An aluminium leg link turns by hand on an upright steel pin, and is then clamped. A plain bearing sits in each end of its bore. Datum: the link's mid-height, in mm.

- Link: bore 20.00, end faces at ±21.
- Pin: 15.93 across; 0.4 radius under its head.
- Clamping faces: the pin's head at +24 (31 across, with two flats 26 apart) and a bracket's ear at −24.
- Clamp force 27 kN; by friction alone the joint must hold 43 N m about the pin.
- A tilting moment of 500 N m also passes from link to pin.
- Turned a few times a day at most, dry.
- Eight a year.

The bearing has to turn freely when loose and grip when clamped, so it gets a flange. Phosphor bronze, turned, suits both a dry sliding bore and a clamped face.

The flange is 3 mm thick, which fills the space from link to clamping face, and 32 mm across, so the whole pin head bears on it. The contact is about 435 mm²: 27,000 / 435 = 62 MPa. With a friction of 0.2 and a mean radius of 12.2 mm, two faces hold 130 N m, three times what is asked.

The body is 12 mm long. The tilting moment acts over about 32 mm between the two bearings, so each takes 15 kN, or 67 MPa on 16 × 14.4 mm. The outside is 20.05 mm for a press fit. Pressing closes the bore by about 0.025, which leaves 0.045 of play on the pin. A 0.6 mm chamfer at the mouth clears the radius under the head.

CAD program (CadQuery, mm):

```python
"""Bush."""

import cadquery as cq

LEAD_IN = 0.5
PIN_D = 16
BUSH_D, BUSH_PRESS, BUSH_LONG, BUSH_MOUTH, FLANGE_D, FLANGE = 20, 0.05, 12, 0.6, 32, 3


def turned(*points):
    """A solid of revolution about z through (radius, z) points."""
    return cq.Workplane("XZ").polyline(points).close().revolve(360, (0, 0, 0), (0, 1, 0))


def make_bush():
    """z = 0 is under the flange."""
    r, inner = (BUSH_D + BUSH_PRESS) / 2, PIN_D / 2
    return turned((inner, -BUSH_LONG), (r - LEAD_IN, -BUSH_LONG), (r, LEAD_IN - BUSH_LONG), (r, 0), (FLANGE_D / 2, 0), (FLANGE_D / 2, FLANGE),
                  (inner + BUSH_MOUTH, FLANGE), (inner, FLANGE - BUSH_MOUTH))


result = make_bush()
```
